This arm links the shaft of a hand-operated switch to a toggle spring, which is stretched over dead centre and then throws the contacts. Distances run back from the rear face of the rotor plate in front of it.

Requirements:

- Fixed to an 8 mm round steel shaft that ends at 5.75 mm.
- Carries a steel crank pin 30 mm from the shaft axis. The pin's 7 mm stem passes forward through the arm into the rotor plate.
- The spring hooks on the pin at 14.25 mm and pulls up to 180 N, at dead centre straight towards the shaft axis.
- Transmits 4.5 N m from shaft to pin if the handle is forced.
- Turns through 125° without touching the rotor plate. The spring's coils pass over the shaft's end from 6.75 mm back, and fixed parts within its sweep begin at 43 mm radius.
- 3,000 a year; dry indoor air.

The arm has to hold two round steel parts 30 mm apart and stay thin. A flat link of 4 mm S355, laser-cut, does that, and both parts can be welded to it.

The spring pulls behind the arm, so it bends the arm out of its plane. The lever to the middle of the plate is 12 mm. At the shaft hole 18 − 8.2 = 9.8 mm of width remains, so the bending stress is 180 × 12 / (9.8 × 4² / 6) = 83 MPa. S355 yields at 355 MPa. The 4.5 N m of a forced handle acts across the 18 mm width, where the link is much stiffer.

The holes are 8.2 and 7.2 mm, which gives shaft and stem 0.2 mm of play for welding. The TIG welds go on the rear face, because the rotor plate turns only 0.25 mm from the front one. Rounded ends keep the sweep to 39 mm radius. Zinc plating follows the welding.

The model, in CadQuery:

```python
"""Crank. The origin is on the shaft axis in the rear face, 4.25 mm behind the rotor plate; z runs forward."""

from math import cos, radians, sin
import cadquery as cq

WIND = 70
CRANK_R = 30
CRANK_T = 4
CRANK_PIN = (CRANK_R * sin(radians(WIND)), -CRANK_R * cos(radians(WIND)))
POST_STEM = 7
SHAFT = 8

result = (
    cq.Workplane("XY")
    .center(CRANK_PIN[0] / 2, CRANK_PIN[1] / 2)
    .slot2D(CRANK_R + 18, 18, WIND - 90)
    .extrude(CRANK_T)
    .faces(">Z")
    .workplane(origin=(0, 0, 0))
    .pushPoints([(0, 0)])
    .hole(SHAFT + 0.2)
    .pushPoints([CRANK_PIN])
    .hole(POST_STEM + 0.2)
)
```
